A small red mouth gives a toy robot's face its smile. It closes an opening in the head's front shell.

What it must fit, measured up from the opening's lower tip:

- The opening is a triangle, point down: 9.6 mm wide at the top, 3.8 mm high, both to the sharp corners, with corner radii of 0.6 above and 1 at the tip. Rounded, it is about 7.4 mm wide and 3.5 mm high. Its walls have 0.75° of draft and narrow towards the front.
- The shell is 2 mm thick. Its outer face slopes forwards towards the top, by about 1.7 mm over the opening's height.
- It is put in from inside the head.
- It must not fall out or be pushed out through the front, as it would be a small loose part.
- It should look set into the face, with no gate mark on view.

A separate piece in red ABS gives a crisp colour edge that needs no paint, and the same plastic as a usual ABS shell cements well.

The visible triangle fills the opening with 0.05 mm of clearance and follows the slope of the face, 0.6 mm below the skin. That step makes a shadow line and keeps fingers off the edge.

Behind the wall runs a bar 13 mm long and 1.3 mm high. It is wider than the opening, so the mouth cannot leave through the front, and its ends give the cement a seat. From front to back, the bar measures about 1.5 mm and the triangle about 3.2 mm. The gate is on one end of the bar, where the head hides it.

The part in CadQuery (millimetres):

```python
"""Mouth, where it sits in the robot: z is the height above the floor, the opening's lower tip (before rounding) is at x = 0, z = 221, and the face looks toward -y."""

import math
import cadquery as cq

WALL = 2
RIB_DRAFT = 0.75
HEAD_Z = 237
HEAD_HALF = (47.8, 32, 29.3)
HEAD_POWERS = (3.2, 3.15, 2.8, 2.5)  # in plan, at the crown, at the chin, in section
MOUTH = [(0, 221, 1), (4.8, 224.8, 0.6), (-4.8, 224.8, 0.6)]


def tan(degrees):
    return math.tan(math.radians(degrees))


def outline(inset):
    """The mouth's triangle with rounded corners, moved inward by inset."""
    (_, low, tip_r), (half, high, top_r), _ = MOUTH
    slope = (high - low) / half
    tip, top = low + inset * math.hypot(1, slope), high - inset
    reach = (top - tip) / slope
    return (
        cq.Sketch()
        .polygon([(0, tip), (reach, top), (-reach, top), (0, tip)])
        .vertices("<Y")
        .fillet(tip_r - inset)
        .reset()
        .vertices(">Y")
        .fillet(top_r - inset)
        .reset()
    )


def arch(x, lo, hi, foot, crown, power):
    """A section across X: from lo to hi at height foot, and over the crown. Power 2 is an ellipse; more is fuller. The flanks lean in for draft."""
    mid, half, high = (lo + hi) / 2, (hi - lo) / 2, crown - foot
    lean = min(tan(1.5) * high, 0.5 * half)
    turns = [k * math.pi / 200 for k in range(201)]
    rise = [abs(math.sin(t)) ** (2 / power) if 0 < k < 200 else 0 for k, t in enumerate(turns)]
    fine = [
        cq.Vector(
            x,
            mid + (half - lean * r) * math.copysign(abs(math.cos(t)) ** (2 / power), math.cos(t)),
            foot + high * r,
        )
        for t, r in zip(turns, rise)
    ]
    run = [0]
    for a, b in zip(fine, fine[1:]):
        run.append(run[-1] + (b - a).Length)
    points = [fine[0]]
    for k in range(1, 10):
        s = run[-1] * k / 10
        i = sum(length <= s for length in run) - 1
        points.append(fine[i] + (fine[i + 1] - fine[i]) * ((s - run[i]) / (run[i + 1] - run[i])))
    points.append(fine[-1])
    ways = [cq.Vector(0, -lean, way * high).normalized() * (run[-1] / 10) for way in (1, -1)]
    curve = cq.Edge.makeSpline(points, tangents=ways, parameters=list(range(11)), scale=False)
    return cq.Wire.assembleEdges([curve, cq.Edge.makeLine(fine[-1], fine[0])])


def face_form(inset):
    """The front of the head, reaching a little past the seam."""
    long, deep, high = (size - inset for size in HEAD_HALF)
    plan, crown, chin, power = HEAD_POWERS
    sections = []
    for t in (1.42 * k / 9 for k in range(-9, 10)):
        x = long * math.sin(t) * (1 + 0.22 * math.cos(t) ** 2)
        front, top, bottom = (
            size * (1 - abs(x / long) ** p) ** (1 / p)
            for size, p in ((deep, plan), (high, crown), (high, chin))
        )
        sections.append(arch(x, -bottom, top, -1 - abs(inset) / 4, front, power))
    place = cq.Location(cq.Plane.named("XZ", (0, 0, HEAD_Z)))
    return cq.Solid.makeLoft(sections).moved(place)


start = 22
end = 33
sunk = 0.6
narrowing = (end - start) * tan(RIB_DRAFT)

opening = (
    cq.Workplane("XZ", origin=(0, -start, 0))
    .placeSketch(
        outline(0.05 - narrowing / 2),
        outline(0.05 + narrowing / 2).moved(cq.Location(cq.Vector(0, 0, end - start))),
    )
    .loft(ruled=True)
)

flange = (
    cq.Workplane("XZ", origin=(0, -start, MOUTH[1][1] - 1.7))
    .rect(13, 1.4)
    .workplane(offset=end - start)
    .rect(13 - 2 * narrowing, 1.4 - 2 * narrowing)
    .loft(ruled=True)
)

result = (
    opening.intersect(cq.Workplane(obj=face_form(sunk)))
    .union(flange.intersect(cq.Workplane(obj=face_form(WALL + 0.05))))
    .cut(cq.Workplane(obj=face_form(WALL + 1.3)))
)
```
